- Turns with the axle in a toy robot's foot and moves a rod that rocks the leg 8° each way.
- The rod meets the leg 13 mm behind the ankle's axis and 4.5 mm above it. It stands nearly upright, so its lever is 13 mm. It is 2.4 mm thick, and its eye will be made to suit.
- Datum: the axle's axis, distances from the gear case's middle. The axle is 2.0 mm, knurled, with a step to 2.5 mm at 6 mm.
- The case has a 5.1 mm bore from 6.9 to its outer face at 9.1 mm; this part is the axle's bearing there.
- A wheel begins at 13 mm, and the rod must not rub on it.
- A spring 3.6 mm across presses on the inner end with about 9 N.
- The drive's clutch slips at 75 mN·m.
- 400,000 a year.

Rocking the leg 8° on a 13 mm lever takes 13 × sin 8° = 1.8 mm of throw. If the leg jams at mid-stroke, the clutch allows 75/1.8 = 42 N on the rod. Near the ends of the stroke it allows more, which is to be tested.

The eccentric is 8.8 mm across. That leaves 1.6 mm of wall at its thin side, and the 5 mm bearing hub stays wholly within its outline, so the rod's eye slips on over the hub. The rod presses with 42/(8.8 × 2.4) = 2 MPa, which suits acetal against plastic.

An 11 mm flange, 0.9 mm thick, keeps the rod off the wheel. Between flange and case the rod has 3.0 mm of room for its 2.4. The hub runs from 9.25 to 6 mm, where it meets the axle's step and gives the spring its seat.

The bore is 1.96 mm, a 0.04 mm press on the knurl. Flange, eccentric and hub grow smaller in that order, so the piece draws from a plain two-part mould.

The part in FreeCAD (millimetres):

```python
"""Eccentric. Its flange keeps the leg rod off the wheel."""

import FreeCAD as App
import Part
from FreeCAD import Vector

PRESS = 0.04
THROW = 1.8  # of the eccentric: it rocks the leg 8 degrees each way
WHEEL_AT = 13
AXLE_FLOAT = 0.15
AXLE_END_D = 2
HUB_D = 5
CLUTCH_SPRING_SEAT = -6
ECCENTRIC_D = 8.8
ECCENTRIC_FLANGE = (11, 0.9)
CASE_HALF = 9.1


def rod(d, h0, h1, x=0):
    return Part.makeCylinder(d / 2, h1 - h0, Vector(x, 0, h0))


flange_d, flange_t = ECCENTRIC_FLANGE
eccentric = rod(flange_d, -WHEEL_AT, flange_t - WHEEL_AT, THROW)
eccentric = eccentric.fuse(rod(ECCENTRIC_D, -WHEEL_AT, -CASE_HALF - AXLE_FLOAT, THROW))
eccentric = eccentric.fuse(rod(HUB_D, -CASE_HALF - AXLE_FLOAT, CLUTCH_SPRING_SEAT))
eccentric = eccentric.removeSplitter()
eccentric = eccentric.cut(rod(AXLE_END_D - PRESS, -WHEEL_AT, 0))

result = eccentric
Part.show(result)
```
